Each side plate of a 2-tonne floor jack has a long sloping top edge that needs stiffening against sideways bowing. The plate is 8 mm steel. Take the top rear corner of the slope as datum: the edge falls forward from there at 11.8 degrees for 498 mm. In use the front wheel pushes up with 9 kN, or nearly 14 kN with the load on the saddle's edge, which puts the sloping edge in compression. At 9 kN the bare plate sees about 107 MPa there.

The stiffener goes on the plate's outer face. Keep clear of the front wheel, 95 mm in diameter, which runs from 2 to 48 mm outside the plate. Its centre is 482 mm forward along the edge and 50 mm below it. Left and right plates both need one: 4,000 a year. Workshop floor, oil and salt.

The edge wants material standing out sideways, so this is a flat strip welded square to the plate, its top flush with the slope. Bending a lip from the plate itself would need a wider lip than this in 8 mm steel.

It is laser-cut from 6 mm S355, which welds well to the plate, and is painted with it. Being flat and the same on both faces, one part turned over serves left and right.

It stands out 30 mm and is 448 mm long. That length is set by the wheel: carried on to the nose, the strip would cut into the tyre circle, since its underside lies only 44 mm from the wheel's centre line. Stopped here, its front corner clears the wheel by 8 mm. Over the last 90 mm at the rear it tapers to 6 mm, so the stiffness fades out instead of ending in a step at the weld.

CAD program (FreeCAD, mm):

```python
"""Flange, lying flat: x runs aft along the slope and y out from the plate.

The origin is on the plate's outer face at the strip's rear end, at mid-thickness: 3 mm below the datum, square to the slope.
"""

import FreeCAD as App
import Part
from FreeCAD import Vector

FLANGE_L, FLANGE_W, FLANGE_T = 448, 30, 6


def nearest_edge(shape, point):
    return min(shape.Edges, key=lambda e: e.CenterOfMass.distanceToPoint(point))


z = -FLANGE_T / 2
outline = Part.makePolygon([
    Vector(-FLANGE_L, 0, z),
    Vector(0, 0, z),
    Vector(0, 6, z),
    Vector(-90, FLANGE_W, z),
    Vector(-FLANGE_L, FLANGE_W, z),
    Vector(-FLANGE_L, 0, z),
])
flange = Part.Face(outline).extrude(Vector(0, 0, FLANGE_T))
flange = flange.makeFillet(200, [nearest_edge(flange, Vector(-90, FLANGE_W, 0))])
flange = flange.makeFillet(10, [nearest_edge(flange, Vector(-FLANGE_L, FLANGE_W, 0))])

result = flange
Part.show(result)
```
